- Pressure tube of a double-acting lift cylinder: 100 bar, 150 kN outward on the base-end plug, stroke 400 mm, piston 60 long for a bore of 125.
- Datum: each end face, since both ends take a similar plug. The plug has a thread M135 × 2 over the first 26 mm, an O-ring land of 126.9 with the ring 43 in, and a nose that stops the piston 65 in.
- The piston with its seal, 127 across when free, enters through one mouth.
- Oil enters 60 from each end, through ways of 9, both on the same side.
- Joined to the outside: a mounting flange with a bore of 150.2, starting at the rod end; a port block hollowed to a radius of 75 at the rod-end port; a round boss of 28 at the other port, its foot 73.5 from the axis.
- Works in a dusty pit. 12 a year.

Length follows from the stack: 65 + 400 + 60 + 65 = 590. Drawn S355 tube of 150 × 125 suits the flange and welds well. Its wall of 12.5 sees 10 × 125/(2 × 12.5) = 50 MPa.

The weakest ring is the thread relief at the base end, 135.5 inside. The plug's 150 kN makes 48 MPa there.

Each mouth is opened to 127 as far as 66 in, past the port, and then tapers to the bore. The piston seal thus crosses thread and oil way without being squeezed against an edge. A cone behind the thread leads it in.

Flange and ports are welded on before the final turning and honing, because their heat would distort a finished bore. A band of 149.4, 27 long at the base end, gives the lathe's steady a true track. A spot face 28.5 wide seats the boss.

The model, in OpenSCAD:

```openscad
// Barrel. Its two mouths are alike.

$fn = 96;

OIL_WAY_D = 9;
DECK_T = 25;
DECK_TOP = 620;
DECK_Z = DECK_TOP - DECK_T;
SEAT_T = 25;
SEAT_Z = DECK_Z - SEAT_T;
BARREL_D = 150;
CROWN_H = 5;
CYLINDER_TOP = 1140;
BORE = 125;
FLANGE_T = 25;
STEADY_D = 149.4;  // the lathe's steady runs on this band at the base end
STEADY_L = 27;
BARREL_Z = SEAT_Z - FLANGE_T;
BARREL_L = CYLINDER_TOP - CROWN_H - BARREL_Z;
GLAND_THREAD = 135;
GLAND_THREAD_L = 26;
BARREL_RELIEF = [135.5, 5];
MOUTH_D = 127;  // the piston seal passes thread and port unsqueezed
MOUTH_L = 66;
PORT_INSET = 60;
ROD_PORT_Z = BARREL_Z + PORT_INSET;
BASE_PORT_Z = BARREL_Z + BARREL_L - PORT_INSET;
BOSS_H = 22;
BOSS_Y = 73.5;
BOSS_SEAT_D = 28.5;

// Half section of a turned piece, from corners [diameter, z].
module section(corners) {
    polygon([for (c = corners) [c[0] / 2, c[1]]]);
}

// A cone behind the thread leads the seals into the mouth, another into the bore.
function mouth_corners(thread_d) =
    let (cone_z = GLAND_THREAD_L + BARREL_RELIEF[1])
    [
        [GLAND_THREAD + 1, 0],
        [thread_d, (GLAND_THREAD + 1 - thread_d) / 2],
        [thread_d, GLAND_THREAD_L],
        [BARREL_RELIEF[0], GLAND_THREAD_L],
        [BARREL_RELIEF[0], cone_z],
        [MOUTH_D + 4, cone_z],
        [MOUTH_D, cone_z + 7],
        [MOUTH_D, MOUTH_L],
        [BORE, MOUTH_L + 4]
    ];

module turned_barrel() {
    mouth = mouth_corners(GLAND_THREAD);
    far_mouth = [for (i = [len(mouth) - 1 : -1 : 0]) [mouth[i][0], BARREL_L - mouth[i][1]]];
    rotate_extrude($fn = 360)
        section(concat(mouth, far_mouth, [
            [STEADY_D, BARREL_L],
            [STEADY_D, BARREL_L - STEADY_L],
            [BARREL_D, BARREL_L - STEADY_L],
            [BARREL_D, 0]
        ]));
}

difference() {
    turned_barrel();
    for (z = [ROD_PORT_Z, BASE_PORT_Z])
        translate([0, 0, z - BARREL_Z])
            rotate([-90, 0, 0])
                cylinder(d = OIL_WAY_D, h = BARREL_D);
    // spot face
    translate([0, BOSS_Y, BASE_PORT_Z - BARREL_Z])
        rotate([-90, 0, 0])
            cylinder(d = BOSS_SEAT_D, h = BOSS_H);
}
```
